- Three of these press outward on the bore of a printing sleeve of up to 40 kg.
- Datum: the mandrel's axis, and the tip's upper face.
- Each slides outward in a slot 15.3 mm wide and 50.3 mm high, in a collar of 68 mm bore and 102 mm outside.
- A 6 mm steel pin crosses the slot at a radius of 26 mm. It moves from 40 mm above the tip down to 10 mm, with 620 N, and back.
- A 3 mm rubber strip is bonded to the outer edge. Drawn in, it must stay inside the collar.
- Sleeve bores: 106 to 114 mm.
- The drive has its own end stops.
- Damp wiping, two shifts. 9,000 a year.

The pin moves along the mandrel and the lug across it, so a slanted slot joins them. At 15° the pin's 30 mm become 8 mm. With the strip the lugs open from 100 to 116 mm across, enough for every bore. With 13° allowed for friction, each presses with 620 / tan 28° = 1,170 N.

The lug is a flat block of 36 × 50 × 15 mm, sawn and milled from bright-drawn C45 flat bar of 50 × 15 mm. Drawn to h11, the bar is never over size, so the lug slides freely; hot-rolled plate of 15 mm can be thicker than the collar's slot is wide. The slot is milled 6.2 mm wide, and 0.5 mm longer at each end than the pin's path, so the pin never strikes an end.

Pin and slot touch along a line. About 1,330 N over 15 mm gives a contact pressure near 1,000 MPa, which would dent soft C45. The lug is therefore hardened and tempered to 42 HRC. Zinc plating, baked afterwards, keeps rust off.

The model, in OpenSCAD:

```openscad
// Grip lug, drawn in and lying on its side: X runs out from the mandrel's axis, Y up from the tip's upper face, Z across the thickness.

$fn = 96;
eps = 0.01;

AIR_STROKE = 30;
LUG_T = 15;
LUG_LENGTH = 50;
LUG_SLANT = 15;
GRIP_LUG = [11, 47, 0, LUG_LENGTH, 1];  // x0, x1, y0, y1, corner radius
LUG_TRAVEL = AIR_STROKE * tan(LUG_SLANT);
LUG_PIN = [6, 32];
LUG_PIN_R = 26;
CAM_SLOT = [norm([AIR_STROKE, LUG_TRAVEL]) + 1, LUG_PIN[0] + 0.2];  // between centres, width
CAM_SLOT_AT = [LUG_PIN_R - LUG_TRAVEL / 2, LUG_LENGTH / 2];

module box(x0, x1, y0, y1, r) {
    offset(r = r)
        offset(delta = -r)
            translate([x0, y0])
                square([x1 - x0, y1 - y0]);
}

module slot(between, width) {
    hull()
        for (x = [-between / 2, between / 2])
            translate([x, 0])
                circle(d = width);
}

difference() {
    linear_extrude(height = LUG_T)
        box(GRIP_LUG[0], GRIP_LUG[1], GRIP_LUG[2], GRIP_LUG[3], GRIP_LUG[4]);

    translate([CAM_SLOT_AT[0], CAM_SLOT_AT[1], -eps])
        rotate([0, 0, 90 - LUG_SLANT])
            linear_extrude(height = LUG_T + 2 * eps)
                slot(CAM_SLOT[0], CAM_SLOT[1]);
}
```
